This is the front panel of a 19-inch, 1U cable organizer. It carries four steel cord rings and bolts to the rack posts. Sizes run from the middle of its front face, x along the rack, y up.

- Finished outline 482.6 ± 0.4 mm wide, at most 43.65 mm high.
- M6 rack screws at x ±232.55, y ±15.875 mm. Post spacing varies by a millimetre or two.
- The posts leave an opening of 450 mm; the unit goes in from the front.
- Rings at x ±65 and ±195 mm, fixed for good. Each has a flat base 9 mm wide that reaches y ±17.4 mm.
- Each ring brings 10 N downward, up to 59 mm ahead of the face. This may leave no lasting bend.
- Between each pair of rings, 24 cords must pass to the rear, plug first: 1,850 mm² clear, without sharp edges.
- A 30 N palm push at mid-width may bow it by 3 mm.
- At most 230 g. Indoor use, black.
- 30,000 a year.

Stiffness decides the section. A flat 1.2 mm sheet would bow by some 48 mm under the palm, so both long edges fold 10 mm to the rear and bring that to about 1 mm. A flat sheet would have to be over 3 mm thick and weigh some 300 g; folded DC01 at 1.2 mm gives 188 g.

The flanges are 444 mm long, to pass between the posts. A notch of 1.2 x 2.8 mm at each end keeps the bend from tearing into the flat ear. Four full rings put about 89 MPa into the ear's root, under the 140 MPa I count on.

Three windows of 85 x 31 mm give 2,600 mm² each, and leave 45 mm lands for the rings and 4 mm of flat beside the bends. Slots of 11 x 7 mm take up the post spacing.

A progressive die suits the volume. Its burr faces the rear, where a 0.3 mm chamfer removes it from windows, flanges and ears. The bare height of 43.4 mm leaves room for powder coat.

The rings are projection-welded on. On plain lands the current would spread over a ring's whole flat base, about 310 mm², and make no sound weld. So the die embosses two projections under each ring, on its centre line at y ±12 mm, 3.2 mm across and standing 0.8 mm proud of the front face; together they cover 16 mm². The program shows the panel as it leaves the die. Welding presses the projections flat, and the ring then sits on the face.

CAD program (FreeCAD, mm):

```python
"""Panel. Shallow channel with two flat ears. Origin: the middle of the front face."""

import FreeCAD as App
import Part
from FreeCAD import Vector

PANEL_LENGTH = 482.6
PANEL_WIDTH = 43.4  # bare; with its coat it stays within the 43.65 of one unit
PANEL_THICKNESS = 1.2
PANEL_BEND_RADIUS = 1  # inside the flanges
FLANGE_LENGTH = 444  # passes the 450 opening between the posts
FLANGE_DEPTH = 10
RELIEF_WIDTH = 1.2  # a notch at each flange end keeps the bend from tearing into the ear
SLOT_PITCH_X = 465.1  # EIA-310 hole centres
SLOT_PITCH_Y = 31.75  # outer holes of one unit
SLOT_LENGTH = 11
SLOT_WIDTH = 7  # passes an M6 rack screw after coating
WINDOW_LENGTH = 85
WINDOW_WIDTH = 31
WINDOW_RADIUS = 0.6
EDGE_BREAK = 0.3  # takes the burr off the rear edges that cords and fingers meet
RING_COUNT = 4
RING_PITCH = 130
PROJECTION_D = 3.2  # two weld projections under each ring (sizes of ISO 8167)
PROJECTION_HEIGHT = 0.8  # before welding, which presses them flat
WELD_PITCH = 24
RELIEF_DEPTH = PANEL_BEND_RADIUS + 1.5 * PANEL_THICKNESS  # half a thickness past the bend


def block(length, width, height, x=0, z=0):
    """Box centred on (x, 0) that rises from z."""
    return Part.makeBox(length, width, height, Vector(x - length / 2, -width / 2, z))


def long_edges(shape, z):
    """Edges along X at height z, centred on the YZ plane."""
    return [
        edge
        for edge in shape.Edges
        if abs(edge.CenterOfMass.x) < 0.001 and abs(edge.CenterOfMass.z - z) < 0.001
    ]


def slot(length, width):
    """Round-ended slot along X, as deep as the panel is thick."""
    x = (length - width) / 2
    r = width / 2
    outline = Part.Wire(
        [
            Part.LineSegment(Vector(-x, -r, 0), Vector(x, -r, 0)).toShape(),
            Part.Arc(Vector(x, -r, 0), Vector(x + r, 0, 0), Vector(x, r, 0)).toShape(),
            Part.LineSegment(Vector(x, r, 0), Vector(-x, r, 0)).toShape(),
            Part.Arc(Vector(-x, r, 0), Vector(-x - r, 0, 0), Vector(-x, -r, 0)).toShape(),
        ]
    )
    return Part.Face(outline).extrude(Vector(0, 0, -PANEL_THICKNESS))


# Channel
hollow = block(
    FLANGE_LENGTH,
    PANEL_WIDTH - 2 * PANEL_THICKNESS,
    FLANGE_DEPTH,
    z=-PANEL_THICKNESS - FLANGE_DEPTH,
)
hollow = hollow.makeFillet(PANEL_BEND_RADIUS, long_edges(hollow, -PANEL_THICKNESS))
channel = block(FLANGE_LENGTH, PANEL_WIDTH, FLANGE_DEPTH, z=-FLANGE_DEPTH)
channel = channel.makeFillet(PANEL_BEND_RADIUS + PANEL_THICKNESS, long_edges(channel, 0))
channel = channel.cut(hollow)
inner_edges = [
    edge
    for edge in long_edges(channel, -FLANGE_DEPTH)
    if abs(edge.CenterOfMass.y) < (PANEL_WIDTH - PANEL_THICKNESS) / 2
]
channel = channel.makeChamfer(EDGE_BREAK, inner_edges)

# Ears with broken rear edges, relieved beside the bends
relief = slot(2 * RELIEF_DEPTH, RELIEF_WIDTH).rotated(Vector(0, 0, 0), Vector(0, 0, 1), 90)
screw_slot = slot(SLOT_LENGTH, SLOT_WIDTH)
ears = []
for side in (-1, 1):
    ear = block(
        (PANEL_LENGTH - FLANGE_LENGTH) / 2,
        PANEL_WIDTH,
        PANEL_THICKNESS,
        x=side * (PANEL_LENGTH + FLANGE_LENGTH) / 4,
        z=-PANEL_THICKNESS,
    )
    rear_edges = [
        edge
        for edge in ear.Edges
        if abs(edge.CenterOfMass.z + PANEL_THICKNESS) < 0.001
        and abs(edge.CenterOfMass.x) > FLANGE_LENGTH / 2 + RELIEF_WIDTH
    ]
    ear = ear.makeChamfer(EDGE_BREAK, rear_edges)
    for end in (-1, 1):
        ear = ear.cut(
            relief.translated(
                Vector(side * (FLANGE_LENGTH + RELIEF_WIDTH) / 2, end * PANEL_WIDTH / 2, 0)
            )
        )
        ear = ear.cut(
            screw_slot.translated(Vector(side * SLOT_PITCH_X / 2, end * SLOT_PITCH_Y / 2, 0))
        )
    ears.append(ear)
panel = channel.fuse(ears).removeSplitter()

# Cable windows
for i in range(RING_COUNT - 1):
    window = block(
        WINDOW_LENGTH,
        WINDOW_WIDTH,
        PANEL_THICKNESS,
        x=(i - (RING_COUNT - 2) / 2) * RING_PITCH,
        z=-PANEL_THICKNESS,
    )
    corners = [
        edge for edge in window.Edges if abs(edge.CenterOfMass.z + PANEL_THICKNESS / 2) < 0.001
    ]
    panel = panel.cut(window.makeFillet(WINDOW_RADIUS, corners))

# Broken rear edges of the windows
rim_x = (RING_COUNT - 1) * RING_PITCH / 2
rim_y = WINDOW_WIDTH / 2 + EDGE_BREAK
rims = [
    edge
    for edge in panel.Edges
    if abs(edge.CenterOfMass.x) < rim_x
    and abs(edge.CenterOfMass.y) < rim_y
    and abs(edge.CenterOfMass.z + PANEL_THICKNESS) < EDGE_BREAK
]
panel = panel.makeChamfer(EDGE_BREAK, rims)

# Weld projections, as embossed: a dome in front and the punch's hollow behind it
dome_radius = (PROJECTION_D**2 / 4 + PROJECTION_HEIGHT**2) / (2 * PROJECTION_HEIGHT)
front = block(PANEL_LENGTH, PANEL_WIDTH, 2 * PROJECTION_HEIGHT)
domes = []
for i in range(RING_COUNT):
    for side in (-1, 1):
        centre = Vector(
            (i - (RING_COUNT - 1) / 2) * RING_PITCH,
            side * WELD_PITCH / 2,
            PROJECTION_HEIGHT - dome_radius,
        )
        domes.append(Part.makeSphere(dome_radius, centre).common(front))
panel = panel.fuse(domes).removeSplitter()
panel = panel.cut([dome.translated(Vector(0, 0, -PANEL_THICKNESS)) for dome in domes])

result = panel
Part.show(result)
```
